The tube is the body of a 27 kV drop-out fuse holder: it holds the gas pressure when the fuse blows and insulates between its two metal ferrules. Measured from its lower end, the lower ferrule covers it from 5 to 46 mm and the upper one from 273 mm to the top at 301 mm. Both have 22.3 mm bores and are cemented on.

Cross pins 3 mm thick, centred 11 mm from the axis, must also lock the ferrules, at 23 and 294 mm. Inside lies an arc-quenching liner of 16 mm outside diameter. A hook stick can pull with 200 N along the tube, 48 mm to one side of its axis. The tube hangs in sun and rain, and 20,000 are needed a year.

Gas pressure stresses the wall mostly round the tube, and wound glass fibre in epoxy is strongest that way. The glass is wound wet straight onto the liner, so the two bond without a gap, and the outside is then turned to 22 mm. That leaves a 3 mm wall and 0.15 mm of cement all round in the ferrules.

For the cross pins I turn a ring groove at each height, 3.5 mm wide and 1.5 mm deep. A ring needs no lining up with the ferrule's holes, and each pin sits half in the tube and half in the metal. The groove halves the wall, but both grooves lie inside ferrules, which support them.

The offset hook load bends the tube with 200 x 48 = 9.6 Nm. That is 13 MPa in the full section and 29 MPa if it all reached a groove. These stresses run along the tube, where glass wound only round it bears about 40 MPa: enough for the full section, but too little margin at a groove. So the inner 1.5 mm of the wall, which the grooves leave whole, must be wound crosswise at about 45 degrees to the axis, which bears about 100 MPa that way, and the rest round the tube. The ends are chamfered by 0.5 mm to enter the ferrules, and paint protects the resin from the sun.

The part in FreeCAD (millimetres):

```python
"""Fuse tube."""

import FreeCAD as App
import Part
from FreeCAD import Vector

PIVOT, TOGGLE = Vector(131, 0, 26), Vector(5, 34, 0)
TUBE_D, TUBE_Z, TUBE_L = 22, 37, 301
LINER_D = 16
PIN_GROOVE = 3.5
FERRULE_Z = 310
UPPER_PINS = 21
CROSS_PIN_D = 3
TUBE_GROOVES = (PIVOT.z + TOGGLE.y - TUBE_Z, FERRULE_Z + UPPER_PINS - TUBE_Z)

tube = Part.makeCylinder(TUBE_D / 2, TUBE_L)
tube = tube.makeChamfer(0.5, [e for e in tube.Edges if isinstance(e.Curve, Part.Circle)])
for z in TUBE_GROOVES:  # for the ferrules' pins
    base = Vector(0, 0, z - PIN_GROOVE / 2)
    groove = Part.makeCylinder(TUBE_D, PIN_GROOVE, base)
    core = Part.makeCylinder((TUBE_D - CROSS_PIN_D) / 2, PIN_GROOVE, base)
    tube = tube.cut(groove.cut(core))
tube = tube.cut(Part.makeCylinder(LINER_D / 2, TUBE_L + 2, Vector(0, 0, -1)))

result = tube.removeSplitter()
Part.show(result)
```
